You are designing the nose of a pipe crawler: the part that holds the camera head out in front and takes the bumps. Zero is the camera's axis in the front face.

The lens barrel is 15.5 mm across. Lamps 18 mm across sit at x ±28. Light sensors 5 mm across sit at (16.7, -7.2) and (-16.7, 7.2). All look through you. Their carrier behind has M2 threads at x ±28, y ±15.5, and is 91 × 41 mm with round ends.

The robot's frame has a flat top 42.5 mm above the axis, starting 36 mm behind the face. It has M3 threads 41.5 mm back at x ±9, and 102 mm back at x ±37.5, on its side bars. The frame is plastic, so go easy on its threads. The scanner's mounting plate rests on you at the rear pair, with about 100 N when someone leans on it.

Driving into a blockage gives 40 N rearward at the axis. Damp, 0 to 40 °C; ten a year.

The knock decides the shape. 40 N acting 43.5 mm below the top sheet tries to lift that sheet's rear with 1,740 N mm. Held by the front screws alone, 5.5 mm behind the frame's edge, it would pull on their threads with about 320 N. So the sheet forks into two 12 mm arms that run back to the side bars. From there, 66 mm behind the edge, 26 N is enough. The arms also give the scanner's plate its seat.

I cut it from 2 mm 5052-H32 and bend it once, at 3 mm inside radius. The neck is 31 mm wide. Across the front screw holes 24 mm remains: 1,740 / 16 = 108 MPa, against about 190 MPa yield.

The face repeats the carrier's outline. Its openings are 17 mm for the lens and 19.5 mm for the lamps. A 7 mm slot runs from each lamp opening to its sensor. The plate is deburred and anodised black.

The part in build123d (millimetres):

```python
"""Camera plate. Origin on the camera's axis in the front face; +z forward, +y up."""

from math import cos, radians, sin
from build123d import *

CLEAR = {2: 2.4, 2.5: 2.9, 3: 3.4, 4: 4.5}  # clearance holes
TYRE_D = 65
TYRE_W = 22
TYRE_SHOULDER = 3
WHEEL_OUT, AXLE_DROP = 34, 24  # the wheel's middle from the camber axis
CAMBER = 20
PIVOT_Z = ((AXLE_DROP + TYRE_D / 2 - TYRE_SHOULDER) * cos(radians(CAMBER))
           - (WHEEL_OUT - TYRE_W / 2 + TYRE_SHOULDER) * sin(radians(CAMBER)) + TYRE_SHOULDER)
CHASSIS_TOP = 25
DECK_T = 3
KEEL_T = 1.5
DECK_Z = PIVOT_Z + CHASSIS_TOP
DECK_TOP = DECK_Z + KEEL_T + DECK_T
SPACER_H = 5
TRAY_T = 3
LOWER_H = 30
UPPER_H = 26
TRAY_Z = DECK_TOP + SPACER_H
LOWER_Z = TRAY_Z + TRAY_T
UPPER_Z = LOWER_Z + LOWER_H
FRAME_TOP = UPPER_Z + UPPER_H
SHEET_T, BEND_R = 2, 3
FACE_W, FACE_H, FACE_END_R, FACE_CORNER_R, NECK_W = 91, 41, 24, 10, 31
FACE_Y, CAMERA_Z = -104, LOWER_Z + 13.5
LAMP_X, LAMP_HOLE, LENS_HOLE = 28, 19.5, 17
SENSOR_AT, SENSOR_HOLE = (16.7, -7.2), 7
FACE_SCREWS = [(x, y) for x in (-LAMP_X, LAMP_X) for y in (-15.5, 15.5)]
LEDGE_END, TAB_SCREWS = -57, [(-9, -62.5), (9, -62.5)]
FORK_ROOT, FORK_ARM_W = (6, -46), 12
FORK_SCREWS, PAD_SCREWS = ([(x, y) for x in (-37.5, 37.5)] for y in (-2, 48))


def face_outline():
    with BuildSketch(mode=Mode.PRIVATE) as face:
        SlotOverall(FACE_W, 2 * FACE_END_R)
        Rectangle(FACE_W + 2, FACE_H, mode=Mode.INTERSECT)
        fillet([v for v in face.vertices() if abs(v.Y) > FACE_H / 4], FACE_CORNER_R)
    return face.sketch


def camera_face(neck_top):
    """The face with its openings, and the neck up to neck_top."""
    outline = face_outline()
    with BuildSketch(mode=Mode.PRIVATE) as face:
        add(outline)
        Rectangle(NECK_W, neck_top, align=(Align.CENTER, Align.MIN))
        fillet([v for v in face.vertices() if abs(v.X) < NECK_W / 2 + 1 and abs(v.Y - FACE_H / 2) < 1], 1)
        Circle(LENS_HOLE / 2, mode=Mode.SUBTRACT)
        for side in (-1, 1):
            lamp, sensor = Vector(side * LAMP_X, 0), Vector(SENSOR_AT) * side
            with Locations(lamp):
                Circle(LAMP_HOLE / 2, mode=Mode.SUBTRACT)
            SlotCenterPoint((lamp + sensor) / 2, sensor, SENSOR_HOLE, mode=Mode.SUBTRACT)
        with Locations(*FACE_SCREWS):
            Circle(CLEAR[2] / 2, mode=Mode.SUBTRACT)
    return face.sketch


TAB_RISE, TAB_START = FRAME_TOP - CAMERA_Z, FACE_Y + SHEET_T + BEND_R


def camera_tab():
    """The tab from above. Its fork takes a knock on the nose to the side bars, and carries the scanner plate's front"""
    root_x, root_y = FORK_ROOT
    with BuildSketch(mode=Mode.PRIVATE) as tab:
        with Locations((0, TAB_START)):
            Rectangle(NECK_W, root_y + FORK_ARM_W - TAB_START, align=(Align.CENTER, Align.MIN))
        for side, screw in zip((-1, 1), FORK_SCREWS):
            SlotCenterPoint((Vector(side * root_x, root_y) + Vector(screw)) / 2, screw, FORK_ARM_W)
        fillet([v for v in tab.vertices() if abs(v.X) < NECK_W / 2 + 1 and v.Y > LEDGE_END], 4)
        with Locations(*TAB_SCREWS, *FORK_SCREWS):
            Circle(CLEAR[3] / 2, mode=Mode.SUBTRACT)
    return tab.sketch


face, tab, outer = camera_face(TAB_RISE - BEND_R), camera_tab(), BEND_R + SHEET_T
with BuildPart() as plate:
    extrude(face, SHEET_T, dir=(0, 0, -1))
    with BuildSketch(Plane.YZ):
        with Locations((TAB_RISE - BEND_R, -outer)):
            Circle(outer)
            Circle(BEND_R, mode=Mode.SUBTRACT)
            Rectangle(outer, outer, align=Align.MIN, mode=Mode.INTERSECT)
    extrude(amount=NECK_W / 2, both=True)
    with BuildSketch(Plane((0, TAB_RISE, FACE_Y), x_dir=(1, 0, 0), z_dir=(0, 1, 0))):
        add(tab)
    extrude(amount=SHEET_T)

result = plate.part
```
